This deck carries the batteries and upper body of a 33 kg indoor robot, and its castors hang below. Datum: body axis at the underside; x left, y rearward, angles from x toward y.
- Castor spacers below, M8 screws: (±60, −140); up to 215 N on one.
- Drive wheels, 120 × 24, just reach the underside at (±110, 99).
- Wheel units below, M4: (±56, 69), (±56, 129). A battery tray lies flat over these screws.
- Pillars, M5: below at (±128, −100) and (0, −168); above at (±96, ±48).
- Mast feet, M5: (±40, 4), (±40, 26).
- Battery clamps, screwed from above, M4: (±29, −115.5), (±29, 145.5).
- Charging pod, likewise: (±63, 170).
- Cable grommets, 28 mm: (±97, 0).
- Outer skirt, inside radius 223.5: M4 at 40, 140, 220 and 320°, 16 below the underside.

Make 20 a year.

Almost everything in the base meets here, so the deck is one laser-cut 4 mm sheet of 5052 aluminium, with every hole cut or started in the same setting. That keeps castors, wheel units and mast true to each other.

Clamps and pod are screwed from above with no access below, so their holes are tapped M4 in the sheet. Pillars, castors and mast feet have threads of their own and get clearance holes. The four wheel-unit holes are countersunk to 9 mm, which sinks an M4 head flush under the battery tray.

Four 14 mm tabs bend down to the skirt's screws. Their flat faces stand at a radius of 223.1 at mid-width, leaving 0.4 mm there and 0.29 mm at their edges for the skirt to slip over.

The wheel openings are 32 × 50 mm. They leave 4 mm beside each tyre, and the rim stays unbroken outside them.

The part in CadQuery (millimetres):

```python
"""Middle deck."""

import cadquery as cq

SPINE_Y = 15  # the mast stands this far behind the body axis
SHELL_WALL = 2.5
BELL_R = 226
CLEAR = {3: 3.4, 4: 4.5, 5: 5.5, 6: 6.6, 8: 9}
THICK = 4
MIDDLE_Z = 120
HEM_SCREW_Z = 104
TAB_ANGLES, TAB_W = (40, 140, 220, 320), 14
TRACK = 220
WHEEL_W = 24
AXLE_Y, CASTOR_X, CASTOR_Y = 99, 60, -140
BASE_PILLARS = [(128, -100), (-128, -100), (0, -168)]
CARRIER_X = TRACK / 2 - 39
CARRIER_SCREW_IN, CARRIER_SCREW_Y, SINK_D = 15, 30, 9
PILLAR_X = 96
PILLAR_Y = 48
GROMMET_X, GROMMET_D = 97, 28
BATTERY = (151, 98, 95)
CLAMP_X = 29
MAST = 40
MAST_Z = MIDDLE_Z + THICK
BATTERY_REACH = MAST / 2 + 0.5 + BATTERY[1]  # from the mast's axis
CLAMP_SCREW_Y = BATTERY_REACH + 12
BRACKET_SCREW_X = 40
BRACKET_SCREW_Y = 11
POD_FOOT = (63, 170)


def four(x, y, about=0):
    return [(i * x, about + k * y) for i in (1, -1) for k in (1, -1)]


def flanged_tab(root, width, t, height):
    """A tab along +x with a right-angle bend and its leg. The bend starts at x = root and turns down, to height below the sheet's top face."""
    return (
        cq.Workplane("XZ")
        .moveTo(root - 20, 0)
        .lineTo(root - 20, t)
        .lineTo(root, t)
        .tangentArcPoint((root + 2 * t, -t), relative=False)
        .lineTo(root + 2 * t, t - height)
        .lineTo(root + t, t - height)
        .lineTo(root + t, -t)
        .tangentArcPoint((root, 0), relative=False)
        .close()
        .extrude(width / 2, both=True)
    )


BRACKET_SCREWS = four(BRACKET_SCREW_X, BRACKET_SCREW_Y, SPINE_Y)
CARRIER_SCREWS = four(CARRIER_X - CARRIER_SCREW_IN, CARRIER_SCREW_Y, AXLE_Y)
CASTORS = [(s * CASTOR_X, CASTOR_Y) for s in (1, -1)]

rim = BELL_R - SHELL_WALL - 0.4 - 2 * THICK

wheel_slots = (
    cq.Workplane("XY")
    .pushPoints([(TRACK / 2, AXLE_Y), (-TRACK / 2, AXLE_Y)])
    .rect(WHEEL_W + 8, 50)
    .extrude(THICK)
    .edges("|Z")
    .fillet(6)
)

deck = (
    cq.Workplane("XY")
    .circle(rim - 2)
    .extrude(THICK)
    .cut(wheel_slots)
    .faces(">Z")
    .workplane(origin=(0, 0, 0))
    .pushPoints([(GROMMET_X, 0), (-GROMMET_X, 0)])
    .hole(GROMMET_D)
    .pushPoints(CASTORS)
    .hole(CLEAR[8])
    .pushPoints(BASE_PILLARS + four(PILLAR_X, PILLAR_Y) + BRACKET_SCREWS)
    .hole(CLEAR[5])
    .pushPoints(four(CLAMP_X, CLAMP_SCREW_Y, SPINE_Y) + [(s * POD_FOOT[0], POD_FOOT[1]) for s in (1, -1)])
    .hole(4)
    .pushPoints(CARRIER_SCREWS)  # flush under the battery tray
    .cskHole(CLEAR[4], SINK_D, 90)
)

hem_screw = cq.Workplane("YZ", origin=(rim, 0, HEM_SCREW_Z - MIDDLE_Z)).circle(4 / 2).extrude(10)
tab = flanged_tab(rim, TAB_W, THICK, MAST_Z - HEM_SCREW_Z + 7).cut(hem_screw)
for a in TAB_ANGLES:
    deck = deck.union(tab.rotate((0, 0, 0), (0, 0, 1), a))

result = deck
```
